A fibre-optic ring light has a core and this outer shell, with the fibres potted between them. Measured down from the ring's top, the core has a 72 mm flange to 2 mm, a 68.9 mm seat to 8 mm, then a 58 mm neck to 24.5 mm, from which it tapers to 56.4 mm at 27 mm. A bundle with 28 mm² of fibre enters radially at 15 mm, through a saddle with a 12 mm hole and a 36 mm inside radius. Two M3 saddle screws, 20° either side of the entry, and three M3 thumbscrews at 60°, 180° and 300° from it pass into the core at 4.5 mm. The fibres must fan out all round and light a spot 95 mm below the ring. Supply 2,000 a year for bench use.

The shell has two tasks: to give the fibres room to turn from one entry into a full circle, and to form a fine, even slit with the core. Both need true diameters, so it is turned from 6061 bar and black anodised.

A 69 mm bore fits the core's seat and centres the shell. Below the seat it leaves a chamber 5.5 mm wide and 13.5 mm high for the fibres. The floor then funnels them inward to the slit.

The slit is 0.2 mm wide at a mean radius of 28.3 mm, so its area is 2π × 28.3 × 0.2 = 36 mm², a little more than the fibre's 28. Its sides lean inward by 0.8 mm in 2.5 mm, or 18°. The beams cross about 88 mm below the ring and spread over the spot at 95 mm.

The outside is 72 mm, to match saddle and flange, which leaves a 1.5 mm wall. The screws pass through 3.4 mm holes into the core, so the thin wall carries no thread.

The model, in CadQuery:

```python
"""Ring shell."""

import cadquery as cq

LIGHT_SCREW_Z = -4.5
ENTRY_Z = -15
LIGHT_R = 36
LIGHT_SCREWS = (60, 180, 300)
SADDLE_SCREWS = (-20, 20)
ENTRY_D = 12
CHAMBER_R = 34.5


def turned(*outline):
    """Revolves an outline of (radius, z) about Z."""
    return cq.Workplane("XZ").polyline(outline).close().revolve()


def drilled(d, depth, angle, z):
    """The cutter for a radial hole, depth inward from LIGHT_R."""
    return (
        cq.Workplane("YZ", origin=(LIGHT_R - depth, 0, z))
        .circle(d / 2)
        .extrude(depth)
        .rotate((0, 0, 0), (0, 0, 1), angle)
    )


shell = turned((28.4, -27), (31, -27), (32, -26), (32, -23), (LIGHT_R - 1, -23), (LIGHT_R, -22), (LIGHT_R, -2), (CHAMBER_R, -2), (CHAMBER_R, -21.5), (31, -21.5), (29.2, -24.5))
for angle in LIGHT_SCREWS + SADDLE_SCREWS:
    shell = shell.cut(drilled(3.4, 3, angle, LIGHT_SCREW_Z))
shell = shell.cut(drilled(ENTRY_D, 3, 0, ENTRY_Z))

result = shell
```
